Two water pumps hang below the front beam of a washing drone. Design the piece that carries them.

Positions are from the middle of the beam's front face, x across and z up.

- The beam is 60 mm high. Four M5 bolts pass through it at x = ±55, z = ±14, and also hold parts in front.
- Each pump stands on four rubber mounts with M4 threads, at x = ±36 and ±103, z = −153 and −183. The pumps' axes lie 48 mm in front of the piece.
- Each pump weighs 0.91 kg with its fittings. Full thrust with an empty tank makes the pair press down with 68 N.
- Spray, dust, 0 to 40 °C.
- Demand is 100 a year.

All twelve fixings lie in one plane, so a flat plate is enough: 3 mm 5052-H32, laser-cut, with no bends. The alloy stands the spray well, and anodising adds to that.

The plate hangs from the beam as a stem 128 mm wide and spreads to 232 mm at the pumps. The pumps sit 48 mm in front, so they bend the stem: 68 N × 48 mm = 3.3 N m. Beside the 36 × 80 mm window in the stem, 92 mm of width is left. The stress there is 3300 / (92 × 3² / 6) = 24 MPa, far below the alloy's yield near 190.

The bolt holes are 5.5 mm and the mount holes 4.5 mm, which takes up the tolerance of eight separate rubber mounts. Outside corners are rounded to 5 mm. There is a second window between the beam bolts, and a notch 32 mm wide between the pumps.

The part in build123d (millimetres):

```python
"""Pump plate. Drawn flat: its y is the height above the floor."""

from build123d import *

CLEAR = {2.5: 2.9, 3: 3.4, 4: 4.5, 5: 5.5, 6: 6.6, 8: 8.5}
PLATE = 3
ARM_Z = 630
BEAM_H = 60
BEAM_BOLT_X = 55
BEAM_BOLT_Z = 14
BEAM_TOP = ARM_Z + BEAM_H / 2
PUMP_GAP = 11
PUMP_Z = 462
PUMP_MOUNTS = [(x, z) for x in (25, 92) for z in (-15, 15)]


def across_y(half):
    """A whole outline from its right half."""
    return [*half, *[(-x, y) for x, y in reversed(half) if x]]


def outline(points, mode=Mode.ADD):
    """A polygon in the open sketch, whichever way round its corners are listed."""
    turn = sum(a[0] * b[1] - b[0] * a[1] for a, b in zip(points, [*points[1:], points[0]]))
    return Polygon(*(points if turn > 0 else points[::-1]), align=None, mode=mode)


def beam_bolts():
    return [(x, ARM_Z + z) for x in (-BEAM_BOLT_X, BEAM_BOLT_X) for z in (-BEAM_BOLT_Z, BEAM_BOLT_Z)]


edge = [(16, PUMP_Z + 30), (16, PUMP_Z - 25), (116, PUMP_Z - 25), (116, PUMP_Z + 25), (64, PUMP_Z + 40), (64, BEAM_TOP - 4)]
with BuildPart() as plate:
    with BuildSketch() as plan:
        outline(across_y(edge))
        fillet(plan.vertices(), 5)
        with Locations((0, PUMP_Z + 85)):
            RectangleRounded(36, 80, 10, mode=Mode.SUBTRACT)
        with Locations((0, ARM_Z - 2)):
            RectangleRounded(76, 42, 10, mode=Mode.SUBTRACT)
        with Locations(*beam_bolts()):
            Circle(CLEAR[5] / 2, mode=Mode.SUBTRACT)
        with Locations(*[(s * (PUMP_GAP + x), PUMP_Z + z) for x, z in PUMP_MOUNTS for s in (-1, 1)]):
            Circle(CLEAR[4] / 2, mode=Mode.SUBTRACT)
    extrude(amount=PLATE)

result = plate.part
```
